Two ball bearings, 25 × 37 × 7, guide a measuring instrument's vertical spindle. Their outer rings are held exactly 17.0 mm apart. Design the piece that stands between the inner rings.

Drawing the inner rings about 0.1 mm closer together than the outer ones gives the pair its 100 N preload; the exact amount varies from pair to pair. A nut below does the drawing. The spindle measures 24.99 mm there, growing to 25.01 under the upper ring. The inner rings' faces reach from the bore to 28.8 mm. A fixed sleeve with a bore of 33.4 mm surrounds your piece, which turns with the spindle.

During assembly the spindle is pressed through the upper ring with up to 1 kN, and this must reach the lower inner ring without passing the balls. The space is closed and greased. 3,000 a year.

Its length is its function: 16.9 mm nominal, 0.1 less than the gap between the outer rings. Since each pair of bearings differs, the spacer is turned from stainless tube with stock on its length, then ground to suit the pair. That costs less than buying matched bearings.

The bore is 25.05 mm, which slides over the spindle yet stays centred. The outside is 31.4 mm and leaves 1 mm all round to the fixed sleeve. Chamfers of 1.5 mm narrow each end to 28.4 mm, so it bears on the inner ring alone and can't rub on cage or outer ring.

The end faces run from 25.85 to 28.4 mm, an area of 109 mm². The pressing force of 1 kN makes 9 MPa there, so the spacer carries it straight from ring to ring and does not shorten for good. Stainless 303 turns cleanly and needs no coating that would spoil the ground length.

CAD program (CadQuery, mm):

```python
"""Inner spacer. While the spindle is pressed in, it passes the force from the upper inner ring to the lower, which stands on the press's sleeve, so the balls carry none."""

import cadquery as cq

PAN_BEARING, PAN_BEARINGS_Z = (25, 37, 7), (33, 57)  # 6805
PRELOAD_GAP = 0.1  # the inner spacer is ground about this much shorter than the outer, to suit its pair of bearings: with the lock nut tight, they have 100 N of preload

SPACER_L = PAN_BEARINGS_Z[1] - PAN_BEARINGS_Z[0] - PAN_BEARING[2]
INNER_SPACER_D = (31.4, 1.5)
INNER_SPACER_L = SPACER_L - PRELOAD_GAP


def inner_spacer(length):
    return (
        cq.Workplane("XY")
        .circle(INNER_SPACER_D[0] / 2)
        .extrude(length)
        .edges("%CIRCLE")
        .chamfer(INNER_SPACER_D[1])
        .cut(bore(PAN_BEARING[0] + 0.05, length, 0.4))
    )


def bore(d, length, edge):
    """A bore's tool, wider by edge at both ends."""
    r = d / 2
    return (
        cq.Workplane("XZ")
        .polyline([(0, 0), (r + edge, 0), (r, edge), (r, length - edge), (r + edge, length), (0, length)])
        .close()
        .revolve(360, (0, 0), (0, 1))
    )


result = inner_spacer(INNER_SPACER_L)
```
